This part insulates the rear face of a wound stator and carries its connection board. Datum: the stack's rear face and axis, seen from the rear.

- Stack: 76.1 mm outside, 44 mm bore, nine teeth 7.6 mm wide at 20° and every 40°.
- Slot liners, 0.5 mm thick, stand 3 mm out of the stack and must pass through.
- Coils are wound over this part onto each tooth, from 24.3 mm to about 31 mm out. Their heads rise to 8.6 mm and must stay out of the bore, where a 43 mm rotor is slid through.
- Board: 72 mm across, 1.6 mm thick, underside at 11.5 mm, to be centred.
- The stator enters a 75 mm bore with this end first. A fixed 4 mm pin, its tip 36.5 mm from the axis at 180°, must find a notch in the stack, 4.2 mm wide and 1.7 mm deep.
- 150 °C, 240 V. 3,000 a year.

Slots, posts and cheeks in one insulating piece call for moulding. PPS-GF40 bears 150 °C. The face on the stack is flat and serves as the mould's parting face; the cheeks and posts have one degree of draft.

- The plate repeats the stack's slots and is 3 mm thick, so it ends level with the liners, which also locate it.
- A cheek on each tooth, 1.2 mm thick and rising to 7 mm, keeps the wire out of the bore. Its inner face is 22.1 mm from the axis, 0.6 mm clear of the rotor.
- Nine posts at the rim, one behind each tooth, stand outside the coils. Each has a ledge at 11.5 mm for the board and a 1 mm lip that centres it in 72.2 mm.
- The outside is 74.4 mm, 0.3 mm clear of the bore all round.
- The post at 180° has a groove that narrows from 6.2 mm to 4.2 mm and leads the pin into the notch.
- A 0.7 mm flat on the rim sinks the gate's stub out of the bore's way.

CAD program (CadQuery, mm):

```python
"""Rear insulator: a slotted plate with cheeks, stepped posts that carry and centre the winding board, and a funnel that leads the stator pin into the stack's notch."""

from math import atan2, cos, degrees, hypot, radians, sin, tan
import cadquery as cq


def polar(r, angle):
    return r * cos(radians(angle)), r * sin(radians(angle))


def slope(length, angle):
    return length * tan(radians(angle))


STATOR_D = 76
TEETH = 9
STATOR_BORE = 44
NOTCH_W, NOTCH_DEPTH, FUNNEL_W, FUNNEL_DEPTH = 4.2, 1.7, 6.2, 2.1  # the stack's notch for the fixed pin, behind a tooth, and the wide end of the funnel that leads into it
TOOTH_W, TOOTH_TIP, TOOTH_ROOT, FLOOR_FALL, SLOT_MOUTH, SLOT_R = 7.6, 23.3, 32.2, 13, 2.4, 0.8
INSULATOR_D, INSULATOR_T, CHEEK_T, CHEEK_W, CHEEK_H = 74.4, 3, 1.2, 12, 7
POST_BORE, POST_W, POST_H, POST_LIP = 69.8, 9, 11.5, 1
GATE_FLAT = 0.7  # sinks the gate's vestige in the rear insulator's rim, clear of the housing's bore
WINDING_BOARD_D = 72
TOOTH_ANGLE = 360 / TEETH


def turned(*points):
    """A solid of revolution about z from its (diameter, z) outline."""
    outline = [(d / 2, z) for d, z in points]
    return cq.Workplane("XZ").polyline(outline).close().revolve(360, (0, 0, 0), (0, 1, 0))


def on_tooth(along, across):
    """A point given along and across a tooth, in the frame of the slot beside it."""
    return polar(hypot(along, across), degrees(atan2(across, along)) - TOOTH_ANGLE / 2)


def beside_lane(along, lane):
    """How far across a tooth the edge of a lane down the slot's middle lies."""
    return slope(along, TOOTH_ANGLE / 2) - lane / 2 / cos(radians(TOOTH_ANGLE / 2))


def slot_floor(across, inset):
    """How far along a tooth the slot's floor lies; it falls away from the root, so that the yoke keeps its width."""
    return TOOTH_ROOT - inset / cos(radians(FLOOR_FALL)) - slope(across - TOOTH_W / 2, FLOOR_FALL)


def lane_end(lane, inset):
    """How far along a tooth a lane's edge meets the floor."""
    return slot_floor(beside_lane(0, lane), inset) / (1 + slope(slope(1, TOOTH_ANGLE / 2), FLOOR_FALL))


def slot_wall(inset=0.0):
    """The corners of a slot that lies on +x, from the end of one tooth tip round to the other."""
    flank, tip = TOOTH_W / 2 + inset, TOOTH_TIP + inset
    half = [on_tooth(tip, beside_lane(TOOTH_TIP, SLOT_MOUTH)), on_tooth(tip, flank), on_tooth(slot_floor(flank, inset), flank)]
    return [*half, (lane_end(0, inset) / cos(radians(TOOTH_ANGLE / 2)), 0), *[(x, -y) for x, y in reversed(half)]]


def slot_outline():
    """A whole slot with its mouth into the bore, as (x, y, corner radius)."""
    first, *corners, last = slot_wall()
    inside = STATOR_BORE / 2 - 1
    return [(inside, -SLOT_MOUTH / 2, 0), (*first, 0.3), *[(*p, SLOT_R) for p in corners], (*last, 0.3), (inside, SLOT_MOUTH / 2, 0)]


def slotted_ring(outside, bore, thickness):
    outline = slot_outline()
    slot = cq.Workplane("XY").polyline([p[:2] for p in outline]).close().extrude(thickness)
    for x, y, r in outline[1:-1]:
        slot = slot.edges(cq.selectors.NearestToPointSelector((x, y, thickness / 2))).fillet(r)
    ring = cq.Workplane("XY").circle(outside / 2).circle(bore / 2).extrude(thickness)
    for k in range(TEETH):
        ring = ring.cut(slot.rotate((0, 0, 0), (0, 0, 1), k * TOOTH_ANGLE))
    return ring


def insulator_rim():
    top = POST_H + POST_LIP
    return turned((0, 0), (INSULATOR_D, 0), (INSULATOR_D - 2 * slope(top, 1), top), (0, top))


def make_front_insulator():
    """The slotted plate with its cheeks, which keep the coil heads out of the bore. The stack's front end has this plate alone."""
    cheeks = (
        cq.Workplane("XY", origin=(0, 0, INSULATOR_T))
        .polarArray(TOOTH_TIP - CHEEK_T / 2, TOOTH_ANGLE / 2, 360, TEETH)
        .rect(CHEEK_T, CHEEK_W)
        .extrude(CHEEK_H - INSULATOR_T, taper=1)
    )
    return slotted_ring(STATOR_D, STATOR_BORE + 0.1, INSULATOR_T).union(cheeks).intersect(insulator_rim())


plate, seat, top = make_front_insulator(), WINDING_BOARD_D + 0.2, POST_H + POST_LIP

posts = (
    cq.Workplane("XY")
    .polarArray(POST_BORE / 2, TOOTH_ANGLE / 2, 360, TEETH)
    .rect(POST_W, POST_W)
    .extrude(top, taper=1)
    .intersect(turned((POST_BORE - 0.3, INSULATOR_T), (INSULATOR_D, INSULATOR_T), (INSULATOR_D, top), (seat, top), (seat, POST_H), (POST_BORE, POST_H)))
    .intersect(insulator_rim())
)

funnel = (
    cq.Workplane("XY", origin=(-STATOR_D / 2, 0, 0))
    .rect(2 * NOTCH_DEPTH, NOTCH_W)
    .workplane(offset=top)
    .rect(2 * FUNNEL_DEPTH, FUNNEL_W)
    .loft(ruled=True)
)

# A flat for the gate, between two posts
gate = (
    cq.Workplane("XY", origin=(INSULATOR_D / 2, 0, 0))
    .rect(2 * GATE_FLAT, INSULATOR_D)
    .extrude(INSULATOR_T, taper=-1)
)

result = plate.union(posts).cut(funnel).cut(gate)
```
